Close the motor end of a worm's barrel, hold the worm's thrust bearing, and carry the motor. Depths are from the barrel's end face. The barrel's bore is 82 mm, with a recess 87.4 mm wide and 1.5 mm deep at its mouth for an 82 x 2 O-ring; its end face is 97 mm high and reaches at least 64.5 mm to each side, and four M12 threads, for class 12.9 screws tightened to 130 N m, lie 52.5 mm from the axis, 21 degrees above and below the wide axis. Inside, a needle bearing ends 45 mm deep. The thrust bearing, 73 mm outside, has a 2 mm shim behind it whose back is 21 mm deep. Grease arrives from a nipple on the wide axis, through the barrel wall 29 mm deep. The 42 mm worm shaft ends 18 mm outside the face and needs a 42 x 55 x 7 seal. The motor has an SAE J744 A flange with its holes opened for M12: 82.55 mm pilot, two M12 bolts 106.4 mm apart on the wide axis. Thrust reaches 229 kN; outdoor use.

All the thrust toward the motor goes through this cap into four screws, 57 kN each, so it needs depth more than width. A spigot 44.5 mm long gives it that: it stiffens the cap between the screws, holds the thrust bearing in a 74 mm pocket and ends 0.5 mm short of the needle bearing, which it keeps in. The pocket's floor bears on a ring from 47 to 73 mm, about 93 MPa.

The shape is cast in GJS-600 with 1 degree of draft. Spigot, seal seat and motor pilot are turned true to each other, so that the motor's shaft lines up with the worm.

The flange is 28 mm thick. Screw heads are sunk 12.5 mm, since the motor lies over them. A 6 mm hole through both sides of the spigot lets grease in whichever way round the cap is fitted. At full thrust the rim of the motor pilot is expected to pass the iron's 370 MPa yield in spots, so it needs a proof load.

CAD program (build123d, mm):

```python
"""Motor cap. Bored for the shaft seal and the motor."""

from math import acos, cos, degrees, radians, sin
from build123d import *

EDGE_BREAK = 0.4  # on the castings' cut edges that a hand meets
MOTOR_THREAD = (12, 1.75, 18, 23)
BARREL_R = 48.5
BARREL_X = 165
LOBE_R = 64.5
CORNER_ANGLE = 26.5
NIPPLE_X = 136
NEEDLE_D = 82
NEEDLE_W = 25
NEEDLE_X = 95
THRUST_D = 73
THRUST_W = 20
SHOULDER_X = 122
SHIM_BORE = 47
SHIM_T = 2
SHAFT_SEAL = (42, 55, 7)
CAP_T, CAP_DRAFT, CAP_EDGE = 28, 1, 0.5
SPIGOT_D, SPIGOT_L = NEEDLE_D - 0.05, BARREL_X - NEEDLE_X - NEEDLE_W - 0.5  # its end shuts the needle bearing in
POCKET_D, POCKET_Z, GREASE_PORT = THRUST_D + 1, SHOULDER_X + THRUST_W + SHIM_T - BARREL_X, 6  # for the thrust bearing
CAP_SCREW_R, CAP_SCREW_ANGLE, CAP_SCREW_HOLE = 52.5, 21, (13, 19, 12.5)
CAP_SEAL_Z = 11
MOTOR_PILOT, MOTOR_PILOT_DEPTH, MOTOR_BOLTS = 82.55, 9, 106.4  # two-bolt motor flange SAE J744 A, closed with flange sealant
MAX_Z = (Align.CENTER, Align.CENTER, Align.MAX)


def polar(r, angle):
    return r * cos(radians(angle)), r * sin(radians(angle))


def tapped(d, pitch, depth, drilled):
    """A tapped hole at each of the current locations."""
    Cylinder(d / 2, depth, align=MAX_Z, mode=Mode.SUBTRACT)
    Cylinder((d - pitch) / 2, drilled, align=MAX_Z, mode=Mode.SUBTRACT)


def counterbored(d, head, depth):
    CounterBoreHole(d / 2, head / 2, depth)


def broken_mouth(d):
    """Breaks the edge of the hole at each of the current locations."""
    Cone(d / 2, d / 2 + EDGE_BREAK, EDGE_BREAK, align=MAX_Z, mode=Mode.SUBTRACT)


CAP_SCREWS = [polar(CAP_SCREW_R, a + s * CAP_SCREW_ANGLE) for a in (0, 180) for s in (-1, 1)]
FLAT_ANGLE = CORNER_ANGLE + degrees(acos(BARREL_R / LOBE_R))
CORNER, TANGENT = polar(LOBE_R, CORNER_ANGLE), polar(BARREL_R, FLAT_ANGLE)


def end_outline():
    """Barrel end and cap: a large circle, flattened above and below to the barrel's own."""
    (cx, cy), (tx, ty) = CORNER, TANGENT
    with BuildSketch() as outline:
        with BuildLine():
            for s in (1, -1):
                ThreePointArc((s * cx, -s * cy), (s * LOBE_R, 0), (s * cx, s * cy))
                Line((s * cx, s * cy), (s * tx, s * ty))
                ThreePointArc((s * tx, s * ty), (0, s * BARREL_R), (-s * tx, s * ty))
                Line((-s * tx, s * ty), (-s * cx, s * cy))
        make_face()
    return outline.sketch


def cap_body():
    """Its joint face is z = 0. The long spigot holds the thrust bearing, and stiffens the cap between its screws."""
    with BuildPart() as cap:
        extrude(end_outline(), amount=CAP_T, taper=CAP_DRAFT)
        chamfer(cap.edges().group_by(Axis.Z)[-1], CAP_EDGE)
        Cylinder(SPIGOT_D / 2, SPIGOT_L, align=MAX_Z)
        chamfer(cap.edges().group_by(Axis.Z)[0], 0.5)
        for d, floor in ((POCKET_D, POCKET_Z), (SHIM_BORE, 0)):
            with Locations((0, 0, floor)):
                Cylinder(d / 2, SPIGOT_L, align=MAX_Z, mode=Mode.SUBTRACT)
        with Locations(Plane.YZ.shift_origin((0, 0, NIPPLE_X - BARREL_X))):  # under the nipple, either way round
            Hole(GREASE_PORT / 2)
        with Locations((0, 0, CAP_T)), Locations(*CAP_SCREWS):
            counterbored(*CAP_SCREW_HOLE)
            broken_mouth(CAP_SCREW_HOLE[1])
    return cap.part


seat, floor = SHAFT_SEAL[1] / 2, CAP_T - MOTOR_PILOT_DEPTH
with BuildPart() as cap:
    add(cap_body())
    with Locations((0, 0, floor)):
        Hole(seat, floor - CAP_SEAL_Z)
        Cone(seat, seat + 0.4, 1.1, align=MAX_Z, mode=Mode.SUBTRACT)
    with Locations((0, 0, CAP_T)):
        counterbored(SHIM_BORE, MOTOR_PILOT, MOTOR_PILOT_DEPTH)
        broken_mouth(MOTOR_PILOT)
        with GridLocations(MOTOR_BOLTS, 0, 2, 1):
            tapped(*MOTOR_THREAD)
            broken_mouth(MOTOR_THREAD[0])

result = cap.part
```
